In a pool robot one upright pump blows 14 m³/h through a round guard on a flat plate, 74 mm across with ears out to y ±50, and this part must split that jet between two openings in the deck above, keep fingers out, and let little water be drawn back in round its edges. With the pump axis at the plate's top as datum, x forward, each deck opening has rounded corners near (−38, 78), (33, 73), (18, 112) and (−30, 115), mirrored in y, and the deck there falls outward from about 45 to 26 mm up. Screws for the plate stand at (45, ±45) and (−47, ±38). The deck's floor rests 26.5 mm up and is screwed down at (8, ±28), and air trapped under the deck must escape at the openings' highest corner, (33, 73). It sees sun and chlorine; 20,000 a year.

The jet has to turn outward and then up again within 26.5 mm of height, so I give it a wide, flat trunk, 80 × 180 mm, with a chimney at each end. It is one ASA moulding, for the sunlight at the grilles, with walls of about 2 mm. Everything opens downward, so a single core forms trunk and chimneys.

Each chimney ends in six louvres, about 2 mm thick at 10 mm pitch. The gaps of about 8 mm pass water but no finger far enough to reach the pump. The louvres lie on a slope like the deck's.

Above them a rim continues into the deck's opening with about half a millimetre of gap, so the pump can draw little unfiltered water back in. A notch in each rim at the highest corner lets trapped air out.

Four foot tabs take the screws into the plate. Two bosses hang under the roof for the deck's screws, so the roof doubles as the deck's support.

The part in build123d (millimetres):

```python
"""Outlet manifold. Splits the pump's jet between the two louvred outlets in the deck's shoulders.

Drawn in the robot's own frame, x forward and z up: the brief's datum, the pump axis at the plate's top, is at (PUMP_X, 0, PLATE_Z) = (-46, 0, 214).
"""

import math
from functools import cache
from build123d import *

WALL, DRAFT, FINE_DRAFT = 2.5, 1.0, 0.6
SIDES = RIGHT, LEFT = -1, 1
PILOT = {2.2: 1.8, 2.9: 2.4, 3.5: 2.9, 4.2: 3.5}  # cored holes for thread-forming screws, at the mouth
CLEAR = {2.2: 2.6, 2.9: 3.4, 3.5: 4.0, 4.2: 4.8}
RIM_Z = 217
SEAM_SLOPE = 4.6
TOP_Y = 133
PLATE_Z = 214
DECK_ROWS = [(28, 67, 265, 44, 262), (-12, 71, 262, 47, 259), (-65, 79, 258, 55, 253), (-125, 90, 255, 67, 248), (-190, 103, 253, 80, 246), (-258, 112, 251, 90, 245)]  # x, ridge y and z, valley y and z
OUTLET = [(-84, 78, 8), (-13, 73, 4), (-28, 112, 24), (-76, 115, 22)]
PANEL_SCREWS = ((-38, 28), (-118, 48))
PUMP_X = -46
MANIFOLD_Z = 240.5
MANIFOLD_SCREWS = [(x, side * y) for x, y in ((-1, 45), (-93, 38)) for side in SIDES]


def tan(degrees):
    return math.tan(math.radians(degrees))


def rect(x0, x1, y0, y1, r=0):
    return [(x0, y0, r), (x1, y0, r), (x1, y1, r), (x0, y1, r)]


def pad(x, y, length, width, r=0):
    return rect(x - length / 2, x + length / 2, y - width / 2, y + width / 2, r)


def outline(corners, inset=0.0):
    """A closed wire through corners (x, y, radius), moved inward by inset."""
    points = [Vector(*c[:2]) for c in corners]
    way = math.copysign(1, sum(a.cross(b).Z for a, b in zip(points, points[1:] + points[:1])))
    bends = []
    for k, corner in enumerate(corners):
        a, b = (points[k] - points[k - 1]).normalized(), (points[(k + 1) % len(points)] - points[k]).normalized()
        turn, left = math.atan2(a.cross(b).Z, a.dot(b)), Vector(-(a + b).Y, (a + b).X).normalized()
        hand, tip = math.copysign(1, turn), points[k] + left * (way * inset / math.cos(turn / 2))
        r = max(corner[2] - inset * way * hand, 0.2) if any(corner[2:]) else 0
        reach = r * math.tan(abs(turn) / 2)
        bends.append((tip - a * reach, tip + left * (hand * r * (1 / math.cos(turn / 2) - 1)), tip + b * reach))
    edges = []
    for bend, following in zip(bends, bends[1:] + bends[:1]):
        if bend[0] != bend[2]:
            edges.append(Edge.make_three_point_arc(*bend))
        edges.append(Edge.make_line(bend[2], following[0]))
    return Wire(edges)


def skin(*sections, ruled=True):
    """A loft through sections (plane, corners, inset)."""
    return Solid.make_loft([plane * outline(corners, inset) for plane, corners, inset in sections], ruled)


def prism(corners, start, end, draft=DRAFT, inset=0.0, on=Plane.XY):
    """An extrusion of the outline from height start to end; it narrows toward end by draft."""
    if not draft:
        return Solid.extrude(on.offset(start) * Face(outline(corners, inset)), on.z_dir * (end - start))
    return skin((on.offset(start), corners, inset), (on.offset(end), corners, inset + abs(end - start) * tan(draft)))


def post(x, y, start, end, d, draft=FINE_DRAFT, on=Plane.XY):
    """A round boss or core pin, d across at height start; it narrows toward end by draft."""
    base, length = Plane(on.from_local_coords((x, y, start)), on.x_dir, on.z_dir * (end - start)), abs(end - start)
    return Solid.make_cone(d / 2, d / 2 - length * tan(draft), length, base) if draft else Solid.make_cylinder(d / 2, length, base)


def pilot(x, y, mouth, end, screw, on=Plane.XY):
    """The cored hole for a thread-forming screw, with its lead-in."""
    return post(x, y, mouth, end, PILOT[screw], on=on) + post(x, y, mouth, mouth + math.copysign(0.6, end - mouth), PILOT[screw] + 0.8, 45, on)


def above(plane, offset=0.0):
    return prism(pad(0, 0, 900, 900), offset, offset + 400, 0, on=plane)


def below(plane, offset=0.0):
    return prism(pad(0, 0, 900, 900), offset, offset - 400, 0, on=plane)


def paired(*solids):
    """Features of one side with their mirror images."""
    return [*solids, *(s.mirror(Plane.XZ) for s in solids)]


def cut(*tools):
    add(list(tools), mode=Mode.SUBTRACT)


@cache
def deck_skin(wall=0.0):
    sections = []
    for x, ridge_y, ridge_z, valley_y, valley_z in DECK_ROWS:
        edge_z = RIM_Z - x * tan(SEAM_SLOPE) + 4
        shoulder = (0.55 * TOP_Y + 0.45 * ridge_y, 0.42 * edge_z + 0.58 * ridge_z, 24)
        half = [(TOP_Y + 0.5, edge_z - 30 - 2 * wall), (TOP_Y - 0.1, edge_z, 4), shoulder, (ridge_y, ridge_z, 6), (valley_y, valley_z, 12)]
        sections.append((Plane.YZ.offset(x), half + [(-y, *rest) for y, *rest in reversed(half)], wall))
    return skin(*sections, ruled=False)


GRILLE = Plane((-45, 76, 256), z_dir=(0.04, 0.57, 1))
LOUVRES = range(-73, -20, 10)
AIR_VENT = (-26, 0, 60, 80)


def chimney(wall=0.0):
    return prism(OUTLET, PLATE_Z - wall, 262, FINE_DRAFT, wall - 0.6)


def manifold_skin(wall=0.0):
    trunk = prism(pad(PUMP_X, 0, 80, 180, 16), PLATE_Z - wall, MANIFOLD_Z - wall, inset=wall)
    return trunk.fuse(*paired(chimney(wall) & below(GRILLE)))


def outlet_rim():
    """Stands in the deck's opening, so that the pump draws little water past the filter; a notch at its highest corner lets out the air under the deck"""
    return (chimney() & above(GRILLE) & deck_skin(0.5)).cut(prism(OUTLET, 230, 262, -FINE_DRAFT, 1.6), prism(rect(*AIR_VENT), 262, 240))


def manifold_bosses():
    return paired(post(*PANEL_SCREWS[0], MANIFOLD_Z - 1, MANIFOLD_Z - 12, 7.4, DRAFT))


with BuildPart() as manifold:
    add(manifold_skin())
    add([prism(pad(x + math.copysign(1, PUMP_X - x) * 2, y, 14, 10, 4), PLATE_Z, PLATE_Z + WALL, 0) for x, y in MANIFOLD_SCREWS])
    cut(manifold_skin(2.1))
    inside = prism(OUTLET, PLATE_Z, 262, FINE_DRAFT, 0.6) & below(GRILLE) & above(GRILLE, -6)
    add(paired(*(inside & prism(pad(x, 95, 2.4, 60), 262, 220, FINE_DRAFT) for x in LOUVRES)))
    add(manifold_bosses() + paired(outlet_rim()))
    cut(*paired(pilot(*PANEL_SCREWS[0], MANIFOLD_Z, MANIFOLD_Z - 10, 3.5)), *(post(x, y, PLATE_Z, PLATE_Z + WALL, CLEAR[3.5], 0) for x, y in MANIFOLD_SCREWS))

result = manifold.part
```
